This is the underside of a hand-held mains mixer, and it carries a 0.55 kg motor. Datum: nose face, midway between the spindles; x rearward, z up.

- Spindles: y = ±19.5, diameter 11.9, ending at z = 5; their sleeves, diameter 16.3, start at z = 11.
- Tools enter from below, 8.6 over their ears. One has an 11 mm collar and may enter only at y = -19.5.
- Gear frame: underside z = 31, screws (22, ±28), 3.45 mm pin at the datum axis.
- Stator: diameter 54, axis z = 40, x = 44 to 69.
- Fan inlet: 30 mm eye at x = 107.5.
- Filter board: z = 20, screws (140, ±14).
- Upper shell: seam z = 48, half width 41.5 in front, 35.5 at x = 152; bosses end at z = 56, at (42, ±29.5) and (116, ±26.5). A lip 1 mm thick hangs 1.8 below the seam, 1.35 inside the outline.
- Front panel: stands on the seam in front with the same lip, 2.5 thick, 60 wide, up to z = 69.4; backed from inside at y = 0, up to z = 60.
- Leads: two of 1.4 mm run from the filter board to the front, past the motor at y = -32.5.
- Heel plate: held at (147, ±11).
- Cord bushing: hole 12.7 x 11.4, panel 2.3, at (136, 36.6, 37).

Air enters in front; no 12 mm finger may reach live parts. 300,000 a year.

Mains parts lie inside, so I use flame-retardant ABS, injection moulded with 2.5 mm walls. Slides form the front vents and the cord hole, which the volume easily pays for.

The nose holes are 14 mm at y = -19.5 and 10 mm at the other spindle: both pass the ears, only one passes the collar. Tubes rise from them to z = 10.6, 0.4 mm short of the sleeves, and close off the inside.

Four hollow towers take the shell screws from below and leave a 1.8 mm floor under each head. A web ties each gear-frame boss to the tower behind it, so the heavy drive does not rock on two slender posts. Two saddles follow the stator at 27.1 mm radius, 0.1 mm clear. They are hollow from outside, which avoids lumps and sink marks.

The vents are eight slots, about 2.3 mm high in the middle and 2.1 mm at the ends. A 2.1 mm rib forms the lower half of the fan's baffle. A slit in it and one in a small rib ahead hold the long leads away from the motor.

The part in CadQuery (millimetres):

```python
"""Lower shell."""

import math
import cadquery as cq

WALL, DRAFT = 2.5, 1
SEAM = 48
LENGTH = 152
SPACING = 39  # of the spindles
FRONT_R, REAR_W = 41.5, 35.5  # half widths at the seam
NOSE_ROW, BELLY_ROW, TAIL_ROW = (-20, 22, 5.5, -2), (5.5, 21, 4.5, 17), (7, 26, 1, 15)  # keel height and half width; tuck and height of the bilge
NOSE_BLEND, NOSE_EDGE, NOSE_HOLES = (4, 42), 2, {-1: 14, 1: 10}  # only the larger hole passes the hook's collar
NOSE_SEAM = (27.8, 0.5, 0.3)  # fine line round the nose face: radius, width, depth
SHROUD_D, SHROUD_TOP = 17.6, 10.6  # closes the nose holes up to the gear frame
POST_TOP, TAIL_TOP, SHOULDER = (14, 134), (17, 82), 33.5
VENT_Z, VENT_PITCH, VENT_H, VENT_RIB, VENT_ENDS = 24, 6.2, 2.2, 2.4, (24.5, 25.5, 26.5, 27)
TOWERS, TOWER_BORE, TOWER_TOP = [(x, s * y) for x, y in ((42, 29.5), (116, 26.5)) for s in (-1, 1)], 7, 56
SADDLES, SADDLE = [(62.5, -19), (62.5, 19)], (10, 7)  # square recesses: the hollows of the motor's seats
REST_X, REST_D = 127, 6.5  # round recess: the hollow of the board's rest
LIP_H, REBATE = 1.8, 1.2
HEEL_PEGS = [(147, -11), (147, 11)]
TONGUE_Z = (13, 75.3)
BAFFLE_X, BAFFLE_T, BAFFLE_EYE = 107.5, 2.1, 30  # parts the fan's suction from its discharge
LEAD_RIB_X, LEAD_LANE, LEAD_SLIT = 70, -32.5, 1.4  # the long leads lie in slits along the wall on the -y side
BOSS = 6
PILOT = 2.3
CLEAR = 3.2
AXIS_Z = 40
MOTOR_X = 24
MOTOR_D = 54
FRAME_Z = 31
FRAME_SCREWS = [(22, -28), (22, 28)]
PCB_AT = (123, 0, 20)
PCB_HOLES = [(17, -14), (17, 14)]
CORD_AT = cq.Location((136, 36.6, 37), (-90, 0, 0))
CORD_HOLE = 12.7
CORD_FLATS = 11.4
CORD_PANEL = 2.3
CORD_PAD = 18
SPINDLES = [(0, -SPACING / 2), (0, SPACING / 2)]


def mix(a, b, t):
    return [p + (q - p) * t for p, q in zip(a, b)]


def level(places, z, shape):
    """Copies of a shape at these places, at height z."""
    return cq.Workplane().newObject([shape.moved(cq.Location((x, y, z))) for x, y in places])


def peg(d, h, draft=DRAFT):
    """A drafted pin, d across on z = 0; it hangs down if h is negative."""
    return cq.Solid.makeCone(d / 2, d / 2 - abs(h) * math.tan(math.radians(draft)), abs(h), cq.Vector(0, 0, 0), cq.Vector(0, 0, h))


def rib(x, y, h, draft=DRAFT):
    """A drafted block, x by y on z = 0; it hangs down if h is negative."""
    slope = 2 * abs(h) * math.tan(math.radians(draft))
    return cq.Workplane().rect(x, y).workplane(offset=h).rect(x - slope, y - slope).loft(ruled=True).val()


def slab(z0, z1, x0=-100, x1=200, half=100):
    return cq.Workplane(origin=(x0, -half, z0)).box(x1 - x0, 2 * half, z1 - z0, centered=False)


def aft(x):
    """0 at the spindles, 1 at the heel."""
    return (x / LENGTH) ** 1.3


def seam_width(x):
    return FRONT_R + (REAR_W - FRONT_R) * aft(x)


def flank_width(x, z):
    y, top = mix(POST_TOP, TAIL_TOP, aft(x))
    t = (z - SEAM) / (top - SEAM)
    return (1 - t) ** 2 * seam_width(x) + 2 * t * (1 - t) * SHOULDER + t * t * y


def belly_row(x):
    t = min(max((x - NOSE_BLEND[0]) / (NOSE_BLEND[1] - NOSE_BLEND[0]), 0), 1)
    return mix(NOSE_ROW, mix(BELLY_ROW, TAIL_ROW, aft(x)), t * t * (3 - 2 * t))


def section(x, poles):
    """A wire across x: the curve of these (y, z) poles, its mirror image and a line across the top."""
    sides = [cq.Edge.makeBezier([cq.Vector(x, s * y, z) for y, z in poles]) for s in (1, -1)]
    return cq.Wire.assembleEdges(sides + [cq.Edge.makeLine(sides[0].endPoint(), sides[1].endPoint())])


def lower_body(wall=0):
    rows = []
    for x in [*range(0, 48, 4), 49, 56, 66, 80, 100, 120, 140, LENGTH + 2 + wall]:
        keel, flat, tuck, bilge = belly_row(x)
        w, floor = seam_width(x) - wall, keel + wall * math.hypot(1, belly_row(x + 1)[0] - keel)
        rows.append((x, [(0, floor), (flat - 0.5 * wall, floor), (w - tuck, bilge + 0.5 * wall), (w + 0.02 * wall, SEAM + 0.2 * wall)]))
    hull = cq.Solid.makeLoft([section(x, poles) for x, poles in rows])
    # the front is closed by half a turn of the first section
    poles = rows[0][1]
    nose = cq.Workplane("YZ").bezier(poles).lineTo(0, poles[-1][1]).close().revolve(180, (0, 0), (0, 1))
    return cq.Workplane(obj=hull).union(nose).cut(slab(-100, wall))


def seam_plan(inset, z0, z1):
    """The outline of the seam, set in, as a prism."""
    side = [(x, seam_width(x) - inset) for x in (0, 8, 20, 45, 80, 120, 160)]
    return (
        cq.Workplane(origin=(0, 0, z0))
        .spline(side)
        .lineTo(side[-1][0], -side[-1][1])
        .spline([(x, -y) for x, y in reversed(side)])
        .threePointArc((inset - FRONT_R, 0), side[0])
        .close()
        .extrude(z1 - z0)
    )


def vents():
    slots = []
    slope = 2 * 21 * math.tan(math.radians(0.6))
    for row, end in enumerate(VENT_ENDS):
        length, height = end - VENT_RIB / 2, VENT_H + 0.2
        for s in (-1, 1):
            slot = (
                cq.Workplane("YZ", origin=(-FRONT_R - 2, s * (end + VENT_RIB / 2) / 2, VENT_Z + row * VENT_PITCH))
                .slot2D(length, height)
                .workplane(offset=21)
                .slot2D(length - slope, height - slope)
                .loft(ruled=True)
            )
            slots.append(slot.val())
    return cq.Workplane().newObject(slots)


def motor_round(gap):
    return cq.Workplane("YZ", origin=(MOTOR_X, 0, AXIS_Z)).circle(MOTOR_D / 2 + gap).extrude(100)


def recesses(grow=0):
    """The hollows of the underside, or with grow their walls."""
    return (
        level(SADDLES, 4, rib(SADDLE[0] + 2 * grow, SADDLE[1] + 2 * grow, 24))
        .cut(motor_round(2.1 - grow))
        .union(level([(REST_X, 0)], 4, peg(REST_D + 2 * grow, PCB_AT[2] - 6 + grow)))
    )


def wells(grow=0):
    """The counterbores of the shell screws, or with grow their towers."""
    return level(TOWERS, 6, peg(TOWER_BORE + 0.25 + 2 * grow, TOWER_TOP - 7.8 + grow, 0.6))


def cord_hole():
    """The strain relief bushing's hole, round with two flats."""
    hole = (
        cq.Workplane()
        .circle(CORD_HOLE / 2)
        .extrude(-CORD_PANEL - 0.2)
        .intersect(cq.Workplane().box(CORD_HOLE + 1, CORD_FLATS, 10))
    )
    return cq.Workplane(obj=hole.val().moved(CORD_AT))


def cord_relief():
    """Thins the wall behind that hole."""
    relief = (
        cq.Workplane()
        .circle(7.4)
        .extrude(-5)
        .union(cq.Workplane().polyline([(7.35, 0), (-7.35, 0), (-7.8, -13), (7.8, -13)]).close().extrude(-5))
    )
    return cq.Workplane(obj=relief.val().moved(CORD_AT * cq.Location((0, 0, -CORD_PANEL), (-0.6, 0, 0))))


def baffle_eye():
    return cq.Workplane("YZ", origin=(BAFFLE_X - 5, 0, AXIS_Z)).circle(BAFFLE_EYE / 2).extrude(10)


# the baffle's lower half, and a rib for the leads
ribs = (
    level([(BAFFLE_X, 0)], 5, rib(BAFFLE_T, 80, SEAM - 5, 0.6))
    .union(level([(LEAD_RIB_X, LEAD_LANE - 3)], 12, rib(BAFFLE_T, 12, SEAM - 12, 0.6)))
    .cut(baffle_eye())
    .cut(level([(BAFFLE_X, 0)], AXIS_Z, rib(8, BAFFLE_EYE + 0.1, 10, -DRAFT)))
    .cut(level([(x, LEAD_LANE) for x in (LEAD_RIB_X, BAFFLE_X)], SEAM - 6.5, rib(6, LEAD_SLIT, 7, -0.6)))
    .cut(slab(SEAM - LIP_H - 0.3, 60).cut(seam_plan(WALL + 0.1, 40, 70)))
)

span = TOWERS[0][0] - FRAME_SCREWS[0][0]
pcb_screws = [(PCB_AT[0] + x, y) for x, y in PCB_HOLES]
inside = (
    wells(1.8)
    .union(recesses(2))
    .union(level(FRAME_SCREWS, FRAME_Z - 30, peg(BOSS + 0.6, 30, 0.6)))
    # ties these bosses to the towers
    .union(level([(x + span / 2, y) for x, y in FRAME_SCREWS], 10, rib(span, BAFFLE_T, FRAME_Z - 10.5, 0.6)))
    .union(level(pcb_screws, 4, peg(BOSS + 0.4, PCB_AT[2] - 4)))
    .union(peg(BOSS + 1.2, FRAME_Z, 0.6))  # takes the gear frame's peg
    .union(level(SPINDLES, 1, peg(SHROUD_D, SHROUD_TOP - 1)))
    # the heel plate rests on the shoulders
    .union(level(HEEL_PEGS, 5, peg(3.6, TONGUE_Z[0] - 3)))
    .union(level(HEEL_PEGS, 5, peg(BOSS, TONGUE_Z[0] - 6.3)))
    .union(ribs)
    .intersect(lower_body(WALL / 2).union(slab(SEAM, 70)))
)

# rib behind the front panel
panel_rib = (
    cq.Workplane("XZ")
    .polyline([(-34.5, 20), (-32.5, 20), (-33.2, 60), (2.8 - flank_width(0, 60), 60), (2.7 - FRONT_R, SEAM), (2.7 - FRONT_R, SEAM - 2.5), (-40, SEAM - 2.5), (-38.3, 35)])
    .close()
    .extrude(1, both=True)
    .intersect(level([(-36, 0)], 19, rib(12, 1.9, 42, 0.6)))
)

shell = (
    lower_body()
    .faces("<Z")
    .edges()
    .fillet(NOSE_EDGE)
    .union(peg(CORD_PAD, -3.5, -20).moved(CORD_AT))  # seat of the cord's bushing
    .cut(lower_body(WALL))
    .cut(seam_plan(REBATE, SEAM - LIP_H - 0.2, SEAM + 1))
    .union(inside)
    .union(panel_rib)
    .cut(vents())
    .cut(wells())
    .cut(recesses())
)
for side, d in NOSE_HOLES.items():
    shell = shell.cut(cq.Workplane(origin=(0, side * SPACING / 2, -4)).circle(d / 2).extrude(8))
shell = (
    shell.cut(level(SPINDLES, WALL, peg(NOSE_HOLES[-1], SHROUD_TOP, -DRAFT)))
    .cut(cq.Workplane(origin=(0, 0, TOWER_TOP - 4)).pushPoints(TOWERS).circle(CLEAR / 2).extrude(8))
    .cut(level(FRAME_SCREWS, FRAME_Z, peg(PILOT + 0.1, -13, 0.6)))
    .cut(cq.Workplane(origin=(0, 0, 11)).pushPoints(pcb_screws).circle(PILOT / 2).extrude(10))
    .cut(level([(0, 0)], FRAME_Z, peg(3.6, WALL - FRAME_Z, 0.6)))
    .cut(cord_hole())
    .cut(cord_relief())
    .cut(
        cq.Workplane()
        .circle(NOSE_SEAM[0] + NOSE_SEAM[1] / 2)
        .circle(NOSE_SEAM[0] - NOSE_SEAM[1] / 2)
        .extrude(NOSE_SEAM[2])
    )
    .cut(slab(-100, 100, x0=LENGTH))
)

result = shell
```
